- The breastbone of a bolted toy robot: chest, neck support and torso ties all hang on it.
- Six M4 screws on one upright line, at 0, 10, 20, 30, 40 and 50 mm from the lowest.
- At 0, 20, 30 and 40 mm: a spacer 9 mm across in front, a nut 7 mm across flats behind.
- At 10 and 50 mm: the flat end of a 9 mm wide tie behind. The upper tie carries the neck, which slips at 0.08 N m about the upright axis. In front are a screw head at 10 mm and a 9 mm wide trim strip at 50 mm.
- All faces on it are flat and parallel.
- Children should be able to use it in models of their own; visible from the side; 50,000 a year.

Six screws in line between flat faces need no more than a straight strip. It has six 4.2 mm holes at 10 mm pitch and is 60 mm long, which also makes it useful in any other model.

The width is 10 mm, so the 9 mm spacers lie fully on it. The ends are full rounds of 5 mm radius, with no corners to scratch.

If the strip alone had to carry the neck's torque, it would be weakest at a hole, which leaves two bands of 2.9 mm. For bands as narrow as these the factor is about 3.6, so they would see 3.6 × 80 / (5.8 × 0.8²) = 78 MPa in shear. The softest DC01, with a yield point of 140 MPa, gives way in shear at about 80 MPa. So 0.8 mm DC01 is enough. A compound die pierces and blanks it in one stroke, which keeps it flat and its holes true to its edge; then it is tumbled, to take the burr off its edge and holes, and nickel plated.

The model, in CadQuery:

```python
"""Strip 6."""

import cadquery as cq

pitch = 10
hole_d = 4.2
wide = 10
sheet = 0.8


def strip_blank(width, holes, margin=None):
    """A strip with round ends, and holes along its middle."""
    start, end = min(holes) - (margin or width / 2), max(holes) + (margin or width / 2)
    return (
        cq.Workplane("XY")
        .center(0, (start + end) / 2)
        .slot2D(end - start, width, 90)
        .extrude(sheet)
        .cut(cq.Workplane("XY").pushPoints([(0, y) for y in holes]).circle(hole_d / 2).extrude(sheet))
    )


result = strip_blank(wide, [n * pitch for n in range(6)])
```
